On top of a robot's lifting column, a 215.9 mm square steel tube with 4.76 mm walls and 6 mm corners, sits the block that carries the arm. This part joins the two. From the tube's axis, the block's four M12 x 70 screws lie at x and y = ±78 mm and pass 52.7 mm of metal before they reach the part. Two 8 mm dowels at x = ±78, y = 0 keep the arm's zero when it is taken off, and need 10 mm of depth. Cables rise on the axis, and an air line 70 mm behind it. The arm can tip the joint with 800 N m. Plan for 150 a year, indoors.

The screws come from above and a nut inside the tube couldn't be reached, so the lid carries the threads. It is laser-cut S235, 15.88 mm thick, drilled and tapped in a jig, then welded to the tube.

Tipping loads two screws at a time: 800 / 0.156 / 2 = 2.6 kN each. The screws have 17.3 mm left below the block, so they fill the whole thread, 1.3 diameters. Each stands 25 mm from the tube's inner walls. If a 78 mm strip carries the bending, the stress is about 20 MPa.

One slot, 50 mm wide and 110 long, runs from 25 mm ahead of the axis to 85 behind. Cables and air line both pass through it, and the screws and dowels keep solid plate round them. The dowel holes go right through, which is simpler to drill. They are drilled undersize and reamed to 8 H7 after welding, so that the dowels press in: in a plain drilled hole they would sit loose, and could drop into the tube. The outline follows the tube's, so the edges locate the lid for welding.

The model, in CadQuery:

```python
"""Column lid."""

import cadquery as cq

COLUMN_W = 215.9
COLUMN_R = 6
LID_T = 15.88
RISER_BOLT = 78
WAY_W = 50
DOWEL = 8
RISER_PINS = [(-RISER_BOLT, 0), (RISER_BOLT, 0)]

result = (
    cq.Workplane("XY")
    .box(COLUMN_W, COLUMN_W, LID_T, centered=(True, True, False))
    .edges("|Z")
    .fillet(COLUMN_R)
    .cut(
        cq.Workplane("XY")
        .rarray(2 * RISER_BOLT, 2 * RISER_BOLT, 2, 2)
        .circle(12 / 2)
        .extrude(LID_T)
    )
    .cut(
        cq.Workplane("XY")
        .center(0, 30)
        .slot2D(60 + WAY_W, WAY_W, 90)
        .extrude(LID_T)
    )
    .cut(
        cq.Workplane("XY")
        .pushPoints(RISER_PINS)
        .circle(DOWEL / 2)
        .extrude(LID_T)
    )
)
```
